Mount for the front lens of a microscope objective, which is also the one moved sideways to centre the image. Datum: the barrel's internal ledge, facing rearward.

- Barrel: 13.8 mm H6 bore behind the ledge; the ledge is 1 mm thick with a 12.5 mm hole.
- The next cell bears 3.0 mm behind the datum; its lens bulges 1.6 mm forward of that, 9.2 mm across at the base.
- Lens: 10.4 mm (h6), 3 mm thick within 0.02, convex both sides, R44.5 front and R12.7 rear. Front vertex nominally 3.3 mm ahead of the datum; each face that spaces the lenses is placed within 0.02.
- The imaging beam is 9.3 mm across at the lens front.
- Sideways adjustment of 0.03 mm each way, reached from the front, then fixed for good.
- Darkfield light passes close outside, so stay slim ahead of the ledge and end within 4 mm of the datum.
- Room air, 5 to 40 °C; 3,000 a year.

The adjustment shapes this cell. Its flange is 13.74 mm across in a 13.8 mm bore, giving 0.03 mm each way. A 12 mm neck reaches out through the ledge, with 0.25 mm of air round it, so it can be pushed from the front and then cemented.

It is turned from brass bar and blackened. The lens seat and the outside are cut in one chucking to share an axis.

The lens enters from the front, and its rear face rests on the edge of a 9.9 mm bore, which clears the 9.3 mm beam. A land of 10.42 mm, only 0.7 mm long, centres it with 0.02 mm of play, more than the brass shrinks in the cold. In front of the land the bore widens to 10.92 mm as a well for cement, leaving a 0.54 mm wall. The neck ends 3.5 mm ahead of the datum, so the lens sits 0.2 mm inside it.

CAD program (FreeCAD, mm):

```python
"""Front cell."""

from math import copysign, sqrt
import FreeCAD as App
import Part
from FreeCAD import Vector

PARFOCAL = 45  # shoulder to sample
WORKING_DISTANCE = 12  # nose to sample
SHOULDER_Z = PARFOCAL - WORKING_DISTANCE
EDGE = 0.2  # chamfer that clears a turned corner
DEBURR = 0.1  # on the bare edges that fingers meet
BARREL_SEAT = -1.5
SHIM_H = 0.8
BARREL_Z = SHOULDER_Z + BARREL_SEAT - SHIM_H
LEDGE = -26.2
CELL_BORE_D = 13.8
FRONT_D = 10.4
FRONT_T = 3
FRONT_R = 12.7
FOCUS = 13.2
SLIP = 0.02  # play of a lens on its land
FRONT_CELL_D = CELL_BORE_D - 0.06  # room to push this cell by its neck until the field is centred; it is then cemented
LAND_L, WELL = 0.7, 0.5  # the short land that centres a lens
FRONT_CLEAR_D = 9.9
FRONT_CELL_H = 3
CELL_NECK_D, CELL_TIP = 12, -3.5
FRONT_CELL_Z = BARREL_Z + LEDGE
FRONT_Z = FOCUS - WORKING_DISTANCE


def sag(radius, d):
    """How far a spherical face falls from its vertex to the diameter d."""
    return d * d / 4 / radius / (1 + sqrt(1 - (d / 2 / radius) ** 2))


def lens_seat(clear_d, lens_d, seat, mouth):
    """The bore round a lens, from the cell's mouth inward: cement well, lead-in, centring land and seat."""
    land_d, land = lens_d + SLIP, seat + copysign(LAND_L, mouth - seat)
    return [(land_d + WELL, mouth), (land_d + WELL, land + copysign(WELL, mouth - seat)), (land_d, land), (land_d, seat), (clear_d, seat)]


FRONT_SEAT = lens_seat(FRONT_CLEAR_D, FRONT_D, FRONT_Z + FRONT_T - sag(FRONT_R, FRONT_CLEAR_D) - FRONT_CELL_Z, CELL_TIP)


def half_section(outside, inside):
    """The face of a turned piece: both contours as (diameter, height), from the front to the rear."""
    points = [Vector(d / 2, 0, z) for d, z in outside + inside[::-1]]
    return Part.Face(Part.makePolygon(points + points[:1]))


def broken(d, front, rear, edge=EDGE):
    """The contour of an outside diameter with a chamfer at each end."""
    return [(d - 2 * edge, front), (d, front + edge), (d, rear - edge), (d - 2 * edge, rear)]


outside = [(CELL_NECK_D - 2 * DEBURR, CELL_TIP), (CELL_NECK_D, CELL_TIP + DEBURR), (CELL_NECK_D, 0), *broken(FRONT_CELL_D, 0, FRONT_CELL_H)]
cell = half_section(outside, [*FRONT_SEAT, (FRONT_CLEAR_D, FRONT_CELL_H)]).revolve(Vector(0, 0, 0), Vector(0, 0, 1), 360)

result = cell
Part.show(result)
```
